Design the shaft of a 3000 rpm servo motor. Zero is the flange face; plus is rearward.

- Output: 32 k6, from -58 to 0, plain, M12 centre hole. 1.3 kN acts across it at -29, 0.4 kN along it, and 42 Nm peak torque.
- Front bearing 35 x 72 x 17, from 20 to 37, fitted from the front. It locates the shaft both ways. A seal ring with a 35 mm bore sits ahead of it.
- Rotor core: sheets from 78 to 154.5, bores 38 +0.04/-0.03, pressed on warm from the rear. A 5 mm plate lies at each end. No keyway, for balance.
- Rear bearing 25 x 52 x 15, from 172 to 187.
- Encoder: a 1:10 cone, tip at 183.5 and 9.25 mm across at 195, drawn in by an M5 screw that ends at 168.5.

5,000 a year. Encoder and bearings need one common axis.

Every diameter steps down from one 44 mm collar, so each part slides on from its own end. The front bearing stands against the collar at 37 mm, and a circlip groove of 33 mm holds it at 20 mm. The rotor core stops on the collar's other side at 73 mm.

Bending peaks near the groove: 1300 N × 49 mm on a 33 mm section is 18 MPa before the notch effect. C45 takes that without hardening.

The core's seat measures 38.08 mm. Under the sheets it is a straight knurl, whose crests are 0.04 to 0.11 mm over their bores and replace a key. The end plates sit on plain lands of the same size.

It is turned from bar; seats and crests are then ground between the same centres, which gives them one axis. The rear centre is a 60° cone that opens into the encoder's taper, so the encoder shares that axis. The M5 thread beyond it reaches 166 mm.

The model, in FreeCAD:

```python
"""Shaft."""

import math
import FreeCAD as App
import Part
from FreeCAD import Vector

PITCH = {2.5: 0.45, 4: 0.7, 5: 0.8, 6: 1, 12: 1.75}
FRONT_BEARING, FRONT_BEARING_AT = (35, 72, 17), 20  # 6207: bore, outside, width
RETAINER_AT = FRONT_BEARING_AT + FRONT_BEARING[2]
REAR_BEARING, REAR_BEARING_AT = (25, 52, 15), 172  # 6205
SPRING_AT = REAR_BEARING_AT + REAR_BEARING[2]
CORE_AT = 78
END_WEB = 5
SHAFT_D, SHAFT_L, K6 = 32, 58, 0.012
CENTRE_D, CENTRE_CONE, CENTRE_BORE, CENTRE_BORE_L, CENTRE_TAP, CENTRE_THREAD, CENTRE_DRILL = 18.1, 4.4, 13, 9.5, 12, 28, 37
CLIP_GROOVE_D = 33
CLIP_GROOVE_W = 1.6
COLLAR_SHAFT_D, CORE_SEAT_D, CORE_GRIP, SHOULDER_D, TAIL_D, SHAFT_END = 44, 38, 0.08, 31, 22, 195
CORE_SEAT_AT, CORE_SEAT_END = CORE_AT - END_WEB, 161
CONE_D, CONE_TAPER, SOCKET_L, SOCKET_CENTRE_D = 9.25, 0.1, 13, 11.5  # encoder socket, 1:10, behind a 60 degree centre
CONE_SCREW = 5
CONE_THREAD = 29
CONE_DRILL = 32


def slope(degrees):
    return math.tan(math.radians(degrees))


def section(points):
    """Half a section (r, z), to be revolved about z."""
    corners = [Vector(r, 0, z) for r, z in points]
    return Part.Face(Part.makePolygon(corners + corners[:1]))


def ring(bore, outside, z0, z1):
    return section([(bore / 2, z0), (outside / 2, z0), (outside / 2, z1), (bore / 2, z1)])


def tapped_hole(size, thread, drill, start, direction):
    """A blind tapped hole that runs from start along direction."""
    hole = Part.makeCylinder(size / 2, thread, start, direction)
    return hole.fuse(Part.makeCylinder((size - PITCH[size]) / 2, drill, start, direction)).removeSplitter()


FRONT_SEAT_R, CORE_SEAT_R, REAR_SEAT_R = (FRONT_BEARING[0] + K6) / 2, (CORE_SEAT_D + CORE_GRIP) / 2, (REAR_BEARING[0] + K6) / 2
DRIVE_END_PATH = [(SHAFT_D / 2 - 1, -SHAFT_L), ((SHAFT_D + K6) / 2, 1 - SHAFT_L), ((SHAFT_D + K6) / 2, 0), (FRONT_SEAT_R - 0.5, 0), (FRONT_SEAT_R, 1), (FRONT_SEAT_R, RETAINER_AT),
                  (COLLAR_SHAFT_D / 2 - 0.5, RETAINER_AT), (COLLAR_SHAFT_D / 2, RETAINER_AT + 0.5), (COLLAR_SHAFT_D / 2, CORE_SEAT_AT)]
TAIL_PATH = [(TAIL_D / 2 - 0.5, SHAFT_END), (TAIL_D / 2, SHAFT_END - 0.5), (TAIL_D / 2, SPRING_AT + 1), (REAR_SEAT_R - 0.5, SPRING_AT + 1), (REAR_SEAT_R, SPRING_AT), (REAR_SEAT_R, REAR_BEARING_AT),
             (SHOULDER_D / 2, REAR_BEARING_AT), (SHOULDER_D / 2, CORE_SEAT_END), (CORE_SEAT_R - 0.5, CORE_SEAT_END), (CORE_SEAT_R, CORE_SEAT_END - 1), (CORE_SEAT_R, CORE_SEAT_AT)]
CENTRE_PATH = [(CENTRE_D / 2, -SHAFT_L), (CENTRE_BORE / 2, CENTRE_CONE - SHAFT_L), (CENTRE_BORE / 2, CENTRE_BORE_L - SHAFT_L)]
SOCKET_CENTRE_L = (SOCKET_CENTRE_D - CONE_D) / (2 * slope(30) - CONE_TAPER)
SOCKET_PATH = [(SOCKET_CENTRE_D / 2, SHAFT_END), *[((CONE_D - CONE_TAPER * depth) / 2, SHAFT_END - depth) for depth in (SOCKET_CENTRE_L, SOCKET_L)]]

profile = section([(0, CENTRE_BORE_L - SHAFT_L), *reversed(CENTRE_PATH), *DRIVE_END_PATH, *reversed(TAIL_PATH), *SOCKET_PATH, (0, SHAFT_END - SOCKET_L)])
shaft = profile.revolve(Vector(0, 0, 0), Vector(0, 0, 1), 360)
clip_groove = ring(CLIP_GROOVE_D, COLLAR_SHAFT_D, FRONT_BEARING_AT - CLIP_GROOVE_W, FRONT_BEARING_AT)
shaft = shaft.cut(clip_groove.revolve(Vector(0, 0, 0), Vector(0, 0, 1), 360))
shaft = shaft.cut(tapped_hole(CENTRE_TAP, CENTRE_THREAD, CENTRE_DRILL, Vector(0, 0, -SHAFT_L), Vector(0, 0, 1)))
shaft = shaft.cut(tapped_hole(CONE_SCREW, CONE_THREAD, CONE_DRILL, Vector(0, 0, SHAFT_END), Vector(0, 0, -1)))

result = shaft.removeSplitter()
Part.show(result)
```
